Small limit switches are set along a slotted plate and then clamped, four in each microscope stage, so 1,200 a year. A switch is 18.5 mm long, 6.5 mm deep and 5.3 mm thick. On a line 3.3 mm behind its front face it has a 3.3 mm hole and, 13 mm away, a 3 mm peg that stands 1.4 mm out of the free side. An M3 x 10 screw comes from below through the 1.5 mm plate and the switch. Something on the free side must take its thread without being held by hand, and must not reach past the switch's front face, where a cam goes by.

This is a nut that cannot turn: a strip 20 x 6 x 3 mm with an M3 thread at one end and a 3.4 mm hole for the switch's peg at the other. Once it lies on the switch, the peg holds it and one key is enough.

The screw has 10 − 1.5 − 5.3 = 3.2 mm left above the switch, so 3 mm of thickness uses nearly all of it. That gives six turns of thread, and in steel they hold far more than a plastic switch can be squeezed. The peg's 1.4 mm disappears in the hole.

At 6 mm wide and centred on the holes, the strip ends 0.3 mm behind the switch's front face, out of the cam's way. It is laser-cut from DC01, then drilled, tapped and zinc plated. No tool is needed even at this number.

The part in FreeCAD (millimetres):

```python
"""Switch clamp."""

import FreeCAD as App
import Part
from FreeCAD import Vector

SWITCH_HOLE_SPAN = 13
CLAMP_LENGTH, CLAMP_WIDTH, CLAMP_THICK = 20, 6, 3
CLEAR = {2: 2.4, 2.5: 2.9, 3: 3.4, 4: 4.5}
DOWN = Vector(0, 0, -1)


def row(count, pitch):
    """Evenly spaced places about zero."""
    return [(k - (count - 1) / 2) * pitch for k in range(count)]


PEG_X, SWITCH_SCREW_X = row(2, SWITCH_HOLE_SPAN)

screw_hole = Part.makeCylinder(3 / 2, CLAMP_THICK, Vector(SWITCH_SCREW_X, 0, CLAMP_THICK), DOWN)
peg_hole = Part.makeCylinder(CLEAR[3] / 2, CLAMP_THICK, Vector(PEG_X, 0, CLAMP_THICK), DOWN)

plate = Part.makeBox(
    CLAMP_LENGTH, CLAMP_WIDTH, CLAMP_THICK, Vector(-CLAMP_LENGTH / 2, -CLAMP_WIDTH / 2, 0)
)
corners = [e for e in plate.Edges if abs(e.BoundBox.ZLength - CLAMP_THICK) < 0.01]
plate = plate.makeFillet(1, corners)
plate = plate.cut([screw_hole, peg_hole])

result = plate
Part.show(result)
```
